20,000 of these small gears go into RC servos every year, one in each. It turns on a 3 mm hardened axle (m6) at up to 600 rpm and drives a hardened steel wheel of 44 teeth, module 0.5, 20 degrees, profile shift -0.4, 4 mm wide, whose axis is 14 mm away. The reduction is 3.667:1. A bronze wheel on the same axis drives it and offers a 4.5 mm bore, 3.4 mm long, directly beside the teeth. From the far end of that bore to the outer end of the teeth, 8 mm of length is free. Stall torque is 0.73 N m. The axles stand in moulded plastic, so the centre distance is not exact. Grease is the only lubrication.

Dividing 44 by 3.667 gives 12 teeth. Their pitch radius is 3 mm, so stall puts 730 / 3 = 243 N on a tooth. Over the wheel's 4 mm that is about 1,700 MPa of contact pressure, which calls for case-hardened steel. I use 16MnCr5, turned, hobbed, hardened and ground.

A profile shift of +0.4 avoids undercut and gives a 7.4 mm tip diameter. The teeth are 4.4 mm long, a little more than the wheel, and thinned by 0.04 mm for the moulded centres.

The bronze wheel sits on a plain collar 3.4 mm long. Its diameter is up to 4.54 mm, a press of 0.04 mm at most in the 4.5 mm bore. That press squeezes the collar inward, so the running bore is ground to 3.05 mm and stays free on the axle. The collar's wall is about 0.75 mm.

The model, in build123d:

```python
"""Gear 2 pinion."""

import math
from build123d import *

PRESSURE_ANGLE, SHIFT = 20, 0.4
MODULE = {1: 0.3, 2: 0.4, 3: 0.5, 4: 0.7}  # by stage, from the motor on
PINION_THINNING = {1: 0, 2: 0.04, 3: 0.04, 4: 0.04}  # the teeth are thinned for backlash
PINION_TEETH = {1: 12, 2: 16, 3: 12, 4: 13}
WHEEL_W = {1: 2, 2: 3.4, 3: 4, 4: 6}
PINION_W = {1: 2.6, 2: 3.9, 3: 4.4, 4: 6.4}
CENTRE_AXLE_D = 4
END_AXLE_D = 3
GEAR_PLAY = 0.05  # the wheel's grip and the dowel's oversize leave 0.02 of it
GEAR_BORE = {1: CENTRE_AXLE_D + GEAR_PLAY, 2: END_AXLE_D + GEAR_PLAY, 3: CENTRE_AXLE_D + GEAR_PLAY}  # by gear
PRESS = 0.04  # interference of the wheels on their collars, at its largest
COLLAR_BORE = {1: 5.5, 2: 4.5, 3: 7}
COLLAR_PROUD = 0.2  # gear 1 runs on its steel collar, with the wheel clear of the bush
COLLAR_L = {1: WHEEL_W[1] + COLLAR_PROUD, 2: 3.4, 3: WHEEL_W[3]}
EDGE = 0.15  # broken edges of small turned pieces


def level(z):
    return Plane.XY.offset(z)


def polar(radius, degrees):
    return radius * math.cos(math.radians(degrees)), radius * math.sin(math.radians(degrees))


def turned(profile):
    """The half section of a round piece from (radius, z) points, ready to revolve about Z."""
    with BuildSketch(Plane.XZ) as section:
        Polygon(*profile, align=None)
    return section.sketch


def tip_diameter(module, teeth, shift):
    return module * (teeth + 2 + 2 * shift)


def gear_outline(stage, teeth, shift, thinning, z):
    """Involute teeth with round roots; the first tooth points along +X."""
    module, alpha = MODULE[stage], math.radians(PRESSURE_ANGLE)
    pitch, tip = module * teeth / 2, tip_diameter(module, teeth, shift) / 2
    base, root = pitch * math.cos(alpha), tip - 2.25 * module
    foot = root + 0.25 * module
    thickness = module * (math.pi / 2 + 2 * shift * math.tan(alpha)) - thinning

    def half_angle(radius):
        roll = math.acos(min(base / radius, 1))
        return math.degrees(thickness / (2 * pitch) + math.tan(alpha) - alpha - math.tan(roll) + roll)

    radii = [foot + (tip - foot) * k / 5 for k in range(6)]
    step = 360 / teeth
    with BuildLine() as tooth:
        rising = Spline([polar(r, -half_angle(r)) for r in radii])
        falling = Spline([polar(r, half_angle(r)) for r in reversed(radii)])
        ThreePointArc(rising @ 1, (tip, 0), falling @ 0)
        ThreePointArc(falling @ 1, polar(root, step / 2), polar(foot, step - half_angle(foot)))
    rim = Wire([edge.rotate(Axis.Z, k * step) for k in range(teeth) for edge in tooth.edges()])
    with BuildSketch(level(z)) as outline:
        add(Face(rim))
    return outline.sketch


def pinion_outline(stage, z=0):
    return gear_outline(stage, PINION_TEETH[stage], SHIFT, PINION_THINNING[stage], z)


def bore_profile(diameter, bottom, top, lead=EDGE):
    """A through bore with a lead-in at both mouths."""
    r = diameter / 2
    return [(0, bottom), (r + lead, bottom), (r, bottom + lead), (r, top - lead), (r + lead, top), (0, top)]


gear = 2

teeth_top = PINION_W[gear + 1]
top, r = teeth_top + COLLAR_L[gear], (COLLAR_BORE[gear] + PRESS) / 2
with BuildPart() as pinion:
    extrude(pinion_outline(gear + 1), teeth_top)
    revolve(turned([(0, teeth_top), (r, teeth_top), (r, top - EDGE), (r - EDGE, top), (0, top)]), Axis.Z)
    revolve(turned(bore_profile(GEAR_BORE[gear], 0, top)), Axis.Z, mode=Mode.SUBTRACT)

result = pinion.part
```
